When a robot vacuum cleaner's bumper is pushed in, a light barrier on the main board must notice. One piece carries the movement there on the right side. Datum: robot centre on the floor, x right, nose toward -y, z up; mm.
- Turns on an upright column at (27, -135): diameter 4.5 at z 30, 4.2 at z 44, with a seat at z 29.9. The board's underside is at z 44.
- Feels the bumper's inner face, radius 161.4 at z 35, through a wall window from x 50.5 to 58.5. The bumper moves back 4.
- Barrier at (47, -129.5): slot 5 wide in x, open downward from z 41.4; its body ends at z 35.6.
- Return spring: outside 5, inside 4.3, along y at x 40, z 32.5, from y -133.8 to -121.8; 0.7 N.
- Must report before the bumper reaches its stop.
- 100,000 a year, dropped in from above.

Acetal suits a small lever that turns dry on a plastic column, and it moulds in one piece with its vane. The hub is 8.2 mm across and reaches to z 43.7, so the board above keeps it on the column without a fastener. Its bore tapers with the column and has about 0.2 mm of play.

A bar 2.4 mm thick runs outward at z 30 to 35, under the barrier's body. At x 53 it turns forward into a rounded nose that rests on the bumper, 26 mm to the side of the pivot.

The vane stands at x 47, 1.5 mm thick and up to z 40.5, inside the slot. At rest its edge is 1.2 mm short of the slot's middle. The bumper's face is slanted where the nose rests, and the nose slides outward on it as the lever turns; this shortens its effective arm from 26 mm to about 21. With a lever ratio of 20 to 21, the beam breaks after about 1.3 mm of bumper travel, well before the stop at 4.

A stub 2.4 mm square centres the spring. Its 0.7 N gives about 0.4 N at the nose, enough to follow the bumper out.

The model, in build123d:

```python
"""Right bump lever."""

import math
from functools import cache
from build123d import *

DRAFT = 0.6
BUMPER_R = 163.7
BUMPER_SEAM = 27
BUMPER_WALL = 2.1
WINDOW_Z = (38, 62)
LEVER_AT, LEVER_Z, LEVER_NOSE, LEVER_SPRING, LEVER_VANE = (27, -135), (30, 35), 53, (40, 12), 47
BOARD_Z = 44


def shifted(corners, grow):
    """The corners (x, y, radius) of a closed outline, moved outward by grow."""
    points = [Vector(c[0], c[1]) for c in corners]
    turn = math.copysign(1, sum(a.cross(b).Z for a, b in zip(points, points[1:] + points[:1])))
    moved = []
    for k, point in enumerate(points):
        a, b = (point - points[k - 1]).normalized(), (points[(k + 1) % len(points)] - point).normalized()
        at = point + Vector(a.Y + b.Y, -a.X - b.X) * (turn * grow / (1 + a.dot(b)))
        radius = corners[k][2] if len(corners[k]) > 2 else 0
        moved.append((at.X, at.Y, radius and max(radius + grow * turn * math.copysign(1, a.cross(b).Z), 0.6)))
    return moved


def joined(runs):
    """A face bounded by arcs (three points) and corners (one), with straight lines between them."""
    edges = []
    for run, following in zip(runs, runs[1:] + runs[:1]):
        if len(run) == 3:
            edges.append(Edge.make_three_point_arc(*run))
        if (run[-1] - following[0]).length > 1e-6:
            edges.append(Edge.make_line(run[-1], following[0]))
    return Face(Wire(edges))


def outline(corners, grow=0):
    """A polygon whose corners may be rounded."""
    corners = shifted(corners, grow)
    points, runs = [Vector(c[0], c[1]) for c in corners], []
    for k, point in enumerate(points):
        a, b, radius = (points[k - 1] - point).normalized(), (points[(k + 1) % len(points)] - point).normalized(), corners[k][2]
        half = math.acos(max(-1, min(1, a.dot(b)))) / 2
        runs.append([point + a * (radius / math.tan(half)), point + (a + b).normalized() * (radius / math.sin(half) - radius),
                     point + b * (radius / math.tan(half))] if radius else [point])
    return joined(runs)


def rect(x0, x1, y0, y1, r=0, grow=0):
    return outline([(x0, y0, r), (x1, y0, r), (x1, y1, r), (x0, y1, r)], grow)


def disc(x, y, d):
    return Face(Wire.make_circle(d / 2, Plane((x, y, 0))))


def prism(face, z0, z1, draft=DRAFT):
    """The face drawn from z0, where it has its size, to z1; it narrows by the draft, and widens by a negative one."""
    solid = Solid.extrude(face.moved(Pos(0, 0, z0)), (0, 0, z1 - z0))
    walls = [f for f in solid.faces() if abs(f.normal_at().Z) < 0.5]
    return solid.draft(walls, Plane((0, 0, z0), z_dir=(0, 0, math.copysign(1, z1 - z0))), draft) if draft else solid


def block(x0, x1, y0, y1, z0, z1):
    return prism(rect(x0, x1, y0, y1), z0, z1, 0)


def rod(x, y, d, z0, z1, draft=0):
    return prism(disc(x, y, d), z0, z1, draft)


def cut(*tools):
    add(list(tools), mode=Mode.SUBTRACT)


def bumper_r(z):
    """The outer radius of the bumper's wall."""
    return BUMPER_R - 0.3 - (z - WINDOW_Z[0]) * 0.05 if z > WINDOW_Z[0] else BUMPER_R - 0.3 * (z - BUMPER_SEAM) / (WINDOW_Z[0] - BUMPER_SEAM)


@cache
def make_bump_lever():
    """Its nose feels the bumper, and its vane breaks a light barrier."""
    (x, y), (low, high), tip = LEVER_AT, LEVER_Z, 1.8
    nose = -math.sqrt((bumper_r(high) - BUMPER_WALL - tip) ** 2 - LEVER_NOSE**2) - tip
    with BuildPart() as lever:
        add([rod(x, y, 8.2, low, BOARD_Z - 0.3, DRAFT),
             prism(outline([(x, y + 1.2), (x, y - 1.2), (LEVER_NOSE - tip, y - 1.2, 1), (LEVER_NOSE - tip, nose, tip - 0.05), (LEVER_NOSE + tip, nose, tip - 0.05), (LEVER_NOSE + tip, y + 1.2, 2)]), low, high),
             prism(rect(LEVER_VANE - 0.75, LEVER_VANE + 0.75, y - 1, y + 4.3), low, high + 5.5), block(LEVER_SPRING[0] - 1.2, LEVER_SPRING[0] + 1.2, y, y + 3.4, low + 1.3, high - 1.3)])
        cut(rod(x, y, 4.7, low, BOARD_Z, DRAFT))
    return lever.part


result = make_bump_lever()
```
